This ring stays locked in a forearm socket while a prosthetic hand turns on it by hand. Heights are from its underside.

- The socket's lock needs 33 mm outside diameter and 20 round flutes, 3.4 mm across, centred on a 33.8 mm circle. It engages them from height 3.2 to 6.
- Inside runs a bronze nut: journal 21.96 mm, with a flange 28 mm across that must stay within the lowest 2.4 mm.
- A flat bronze washer bears at height 6.
- Four 4 mm steel balls in the hand press down at radius 13.2 mm, at 54, 126, 234 and 306°, with 23 N each when seated and 35 N when lifted by 0.6 mm.

The wrist must click every 12°, never rest between clicks, and hold at least 1 N m before friction. Tilting puts 1,100 N on each thrust face. Expect rain and sweat. We need 120 a year.

The balls roll over the same track for years, so the ring is stainless 420, turned and milled, then hardened to 52 HRC, ground and passivated.

Clicks of 12° mean 30 dimples. Each is a 90° cone, 2.95 mm across. At radius 13.2 mm their pitch is 2.76 mm, so neighbours meet in a crest and a ball has no flat to rest on. A seated 4 mm ball bears on flanks of about 45°, so 4 × 23 N × 13.2 mm holds 1.2 N m before friction.

The bore is 22 mm. A recess 28.2 mm across and 2.4 mm deep takes the nut's flange, and a small chamfer at its step clears the nut's inner corner. The flutes stop 1.6 mm above the underside, with rounded floors, which leaves an unbroken foot round the recess. Between dimples and flutes 0.5 mm of face remains.

CAD program (build123d, mm):

```python
"""Toothed ring."""

import math
from build123d import *

RING_D, RING_TOP, RING_TEETH, FLUTE_D, FLUTE_FLOOR, FLUTE_ROUND = 33, 6, 20, 3.4, 1.6, 1.5
JOURNAL_D = 22
NUT_FLANGE = (28, 2.4)
DETENT_R = 13.2
DETENT_ANGLES = (54, 126, 234, 306)
DIMPLES = 30
DIMPLE_D = 2.95


def profile(points):
    """A face through points: (u, v) is a corner, (u, v, r) a rounded one, ((u, v), (u, v)) an arc through the first to the second."""
    edges, at = [], points[0][:2]
    for p in [*points[1:], points[0]]:
        if isinstance(p[0], tuple):
            edges.append(Edge.make_three_point_arc(at, *p))
            at = p[1]
        elif math.dist(at, p[:2]) > 1e-6:
            edges.append(Edge.make_line(at, p[:2]))
            at = p[:2]
    face = Face(Wire(edges))
    for u, v, r in (p for p in points if len(p) == 3):
        face = face.fillet_2d(r, [face.vertices().sort_by_distance((u, v, 0))[0]])
    return face if face.normal_at().Z > 0 else -face


def turned(points):
    """The body of revolution about z with this half section (r, z)."""
    return Solid.revolve(Plane.XZ * profile(points), 360, Axis.Z)


def ring_outline():
    bore, room, shoulder = JOURNAL_D / 2, NUT_FLANGE[0] / 2 + 0.1, NUT_FLANGE[1]
    return [(room + 0.3, 0), (RING_D / 2 - 0.4, 0), (RING_D / 2, 0.4), (RING_D / 2, RING_TOP), (bore, RING_TOP), (bore, shoulder + 0.6), (bore + 0.35, shoulder), (room, shoulder), (room, 0.3)]


with BuildPart() as part:
    with BuildSketch(Plane.XZ):
        add(profile(ring_outline()))
    revolve()
    with PolarLocations(RING_D / 2 + 0.4, RING_TEETH, 180 / RING_TEETH):
        add(turned([(0, FLUTE_FLOOR), (FLUTE_D / 2, FLUTE_FLOOR, FLUTE_ROUND), (FLUTE_D / 2, RING_TOP + 1), (0, RING_TOP + 1)]), mode=Mode.SUBTRACT)
    with Locations((0, 0, RING_TOP)), PolarLocations(DETENT_R, DIMPLES, DETENT_ANGLES[0]):
        Cone(0, DIMPLE_D / 2, DIMPLE_D / 2, align=(Align.CENTER, Align.CENTER, Align.MAX), mode=Mode.SUBTRACT)

result = part.part
```
